The tilting part of an X-ray table hangs in front of a 20 mm steel lift plate. Two upright ribs behind the plate keep it from bending. Design the rib; 300 a year.

Datum: the plate's back face and the height of the tilt axis.
- Load per rib: 4 kNm bending between the tilt bearing and the guide blocks, and 5 kN from the lifting nut.
- Guide blocks sit at 350 and 520 mm below the axis; the plate ends at 580 mm below.
- A shelf for the nut, 25 mm thick and 188 mm deep, is welded between the ribs, its underside 430 mm below the axis.
- The plate has a round opening of 313 mm at the tilt axis. At the ribs it reaches up to 145 mm above and below the axis, and there is nothing to weld to there.
- Cables cross in front of the rib within 50 mm above and below the axis, up to 20 mm thick, with their centres 13 mm behind the plate's back face.
- An M12 screw, seen by the end switches, sits 92 mm behind the plate and 380 mm below the axis.
- Depth: at most 172 mm from 250 mm below the axis upward, and 65 mm over the lowest 80 mm, which sinks past a gearbox.

Depth resists bending best, so the rib uses nearly all of its room: 165 mm deep and 15 mm thick, in S235 cut by laser and welded to the plate. Below the bearing, where the full moment acts, its section modulus is 15 × 165² / 6 = 68,000 mm³. That gives 59 MPa even without counting the plate.

At the shelf the rib widens to 188 mm, so the shelf is welded along its whole depth. Below that it narrows to a tail 60 mm deep, which slides down in front of the gearbox. The tail runs on to the plate's foot, past the lower guide blocks. If it stopped above them, the plate alone would carry the moment there.

A notch 36 mm deep and 100 mm high at the tilt axis lets the cables cross. The plate is open there, so the rib carries the load alone. At the notch's lower edge 129 mm of depth are left, and even the full moment would give only 4,000,000 / (15 × 129² / 6) = 96 MPa. At its upper edge 93 mm are left, but less than half the moment, which gives less than 93 MPa. The edge slopes back to 30 mm at the top, above the bearing's centre, where little load is left. The M12 thread for the switch screw is tapped straight into the 15 mm plate.

The model, in CadQuery:

```python
"""Lift rib."""

import cadquery as cq

PIVOT_Z = 800  # tilt axis
BED_T = 8
SKIM = 1
RAIL_35_TOP = 55
FLAG_D = 12

MAST_Y = 1307
LIFT_SEAT_Y = MAST_Y - BED_T
LIFT_BLOCK_Z = (-520, -350)
LIFT_FLAG = (MAST_Y + 30, 420)
LIFT_PLATE_Y = LIFT_SEAT_Y - RAIL_35_TOP + SKIM
LIFT_PLATE_FOOT = LIFT_BLOCK_Z[0] - 60
RIB_T = 15
RIB_DEEP = 165
RIB_TAIL = 60
SHELF_V = -430
SHELF_DEEP = 188

# corners (x, y), or (x, y, radius) where they are rounded
tail = [(0, LIFT_PLATE_FOOT), (RIB_TAIL, LIFT_PLATE_FOOT, 8), (RIB_TAIL, SHELF_V - 55, 30)]
corners = [
    *tail,
    (SHELF_DEEP, SHELF_V - 25, 8),
    (SHELF_DEEP, SHELF_V + 45, 30),
    (RIB_DEEP, -300, 100),
    (RIB_DEEP, 0, 100),
    (30, 190, 10),
    (0, 190),
    (0, 50),
    (36, 50, 12),
    (36, -50, 12),
    (0, -50),
]

rib = (
    cq.Workplane("XY")
    .polyline([corner[:2] for corner in corners])
    .close()
    .pushPoints([(LIFT_FLAG[0] - LIFT_PLATE_Y, LIFT_FLAG[1] - PIVOT_Z)])
    .circle(FLAG_D / 2)
    .extrude(RIB_T)
)
for x, y, radius in [corner for corner in corners if len(corner) > 2]:
    rib = rib.edges(cq.selectors.NearestToPointSelector((x, y, RIB_T / 2))).fillet(radius)

result = rib
```
